A dosing head pushes filled adhesive out of a 29 mm chamber with this plunger, at up to 300 bar and 60 °C. Each charge takes 60 mm of travel; the stops allow 2 mm more at either end. They are rubber, and the full push can squeeze them by up to another 2 mm.

Measure from the plunger's tip, z = 0, with the plunger drawn back:

- lip seals for a 25 mm rod at z = 8 to 13 and 26 to 31;
- a wiper at z = 35.5 to 39.5;
- the chamber's floor at z = −65.5;
- a coupling nut with a 14.5 mm hole, its underside at z = 131;
- a thrust head at z = 137, 14 mm high, with an M8 thread right through. The drive presses on its far side, and nothing may stand out there.

The seals must run on the plunger at every point of travel, and the plunger must go in through them from above. Push: 14.7 kN. Quantity: 300 a year.

Filled adhesive scratches soft steel, and a scratched rod ruins its seals. I therefore turn the plunger from 420 stainless, harden its running length by induction and grind it to 24.98 mm.

That length follows from the travel. Where the plunger meets the lowest stop, the wiper's top edge touches it at 39.5 + 62 = 101.5 mm. With that stop squeezed by 2 mm, the edge comes to 103.5 mm. A thick part of 103 mm, whose full diameter ends at 102.5 mm, is 1 mm too short for that, and the wiper runs off it. I therefore make the thick part (PLUNGER_L) 105 mm long: its full diameter runs to 104.5 mm, 1 mm past the wiper's edge. The tip tapers from 23 mm over 2.5 mm, so it opens the seals without cutting them. At the lowest stop it stays 3.5 mm off the chamber's floor, and 1.5 mm with the stop squeezed.

Above, a 13 mm stem passes the coupling nut with 0.75 mm of play all round, which lets the plunger centre itself in its seals. The stem carries 14.7 kN / 133 mm² = 111 MPa. Its shoulder at 137 mm takes the thrust, at 14.7 kN / 82 mm² = 178 MPa, so the M8 stud only pulls the plunger back. The stud is 13 mm long and ends 1 mm inside the head.

CAD program (OpenSCAD, mm):

```openscad
// Plunger.

$fn = 96;

EDGE = 0.5;

COUPLING_Z = 409;
COUPLING_FLOOR = 6;
HEAD_Z = COUPLING_Z + COUPLING_FLOOR;
STUD_D = 8;
PLUNGER_Z = 278;  // the wiper stays on it with the lowest stop squeezed
PLUNGER_D = 25;
PLUNGER_L = 105;
STEM_D = 13;
STUD_L = 13;
STUD_EDGE = 1;
STEM_TOP = HEAD_Z - PLUNGER_Z;
RELIEF_D = 6.2;
RELIEF_L = 3;

// Outline (diameter, z)
PLUNGER_OUT = [
    [0, 0],
    [PLUNGER_D - 2, 0],
    [PLUNGER_D - 0.02, 2.5],
    [PLUNGER_D - 0.02, PLUNGER_L - EDGE],
    [PLUNGER_D - 0.02 - 2 * EDGE, PLUNGER_L],
    [STEM_D, PLUNGER_L],
    [STEM_D, STEM_TOP],
    [RELIEF_D, STEM_TOP],
    [RELIEF_D, STEM_TOP + RELIEF_L],
    [STUD_D, STEM_TOP + RELIEF_L],
    [STUD_D, STEM_TOP + STUD_L - STUD_EDGE],
    [STUD_D - 2 * STUD_EDGE, STEM_TOP + STUD_L],
    [0, STEM_TOP + STUD_L]
];

// Revolves an outline of (diameter, z).
module turned(outline) {
    rotate_extrude()
        polygon([for (p = outline) [p[0] / 2, p[1]]]);
}

turned(PLUNGER_OUT);
```
